On the tool flange of a robot wrist, the inner ring of a crossed roller bearing must be held against its shoulder for life. Depths are rearward from the bearing's rear face.

- The bearing's inner ring is Ø25 × Ø32; the outer ring must not be touched.
- The flange has an M25 × 0.75 thread behind the bearing, which ends at 3.
- The thin floor of a flexing gear cup turns with the flange at 5.2 and must not be touched. The cup's Ø24 boss is screwed against the flange's end, at 3.
- Clamping force: about 4 kN, set from behind before the gear goes on.
- The bearing tilts under up to 22 N m and reverses constantly.
- Greased, closed, never adjusted in service. 1,000 a year.

Only 5.2 mm lies between the bearing and the cup's floor, so the clamp is a flat threaded ring, 4 mm thick, which leaves 1.2 mm free. Its last 1 mm surrounds the cup's boss, which the thread's crests, at Ø24.19, clear by 0.09 mm all round. It is turned from C45 and blackened. Steel threads suit a thread only about 2.5 mm long once its chamfer is taken off.

The outside is Ø31, just under the inner ring's Ø32, so it presses on that ring alone. There is no room for a hexagon, so four slots, 3 mm wide and 1.2 mm deep, are cut across the rear face for a socket with pegs.

A fine thread needs about 0.2 × 4,000 × 0.025 = 20 N m for the 4 kN. That puts 20 / (4 × 0.014) = 357 N on each peg, or about 100 MPa on the side of its slot. The clamped face bears 15 MPa. Thread lock keeps the ring from working loose as the load reverses.

The part in CadQuery (millimetres):

```python
"""J6 lock ring. Clamps the inner ring of the J6 bearing against the tool flange's shoulder. It is set with thread lock, to 20 N m, by a socket with four pegs.
Z points forward, and the bearing's rear face lies at z = 60.5."""

import cadquery as cq

CROSSED = dict(journal=25, x=60.5)  # the crossed roller bearing 25 x 41 x 8 of J6
LOCK_RING = dict(d=31, t=4, slot_w=3, slot_depth=1.2)  # M25 x 0.75, behind that bearing

LOCK_R = CROSSED["journal"] / 2
LOCK_BACK = CROSSED["x"] - LOCK_RING["t"]

slots = (
    cq.Workplane("XY", origin=(0, 0, LOCK_BACK))
    .polarArray(LOCK_R, 0, 360, 4)
    .rect(LOCK_R, LOCK_RING["slot_w"])
    .extrude(LOCK_RING["slot_depth"])
)

nut = (
    cq.Workplane("XY", origin=(0, 0, LOCK_BACK))
    .circle(LOCK_RING["d"] / 2)
    .circle(LOCK_R)
    .extrude(LOCK_RING["t"])
    .cut(slots)
)

result = nut
```
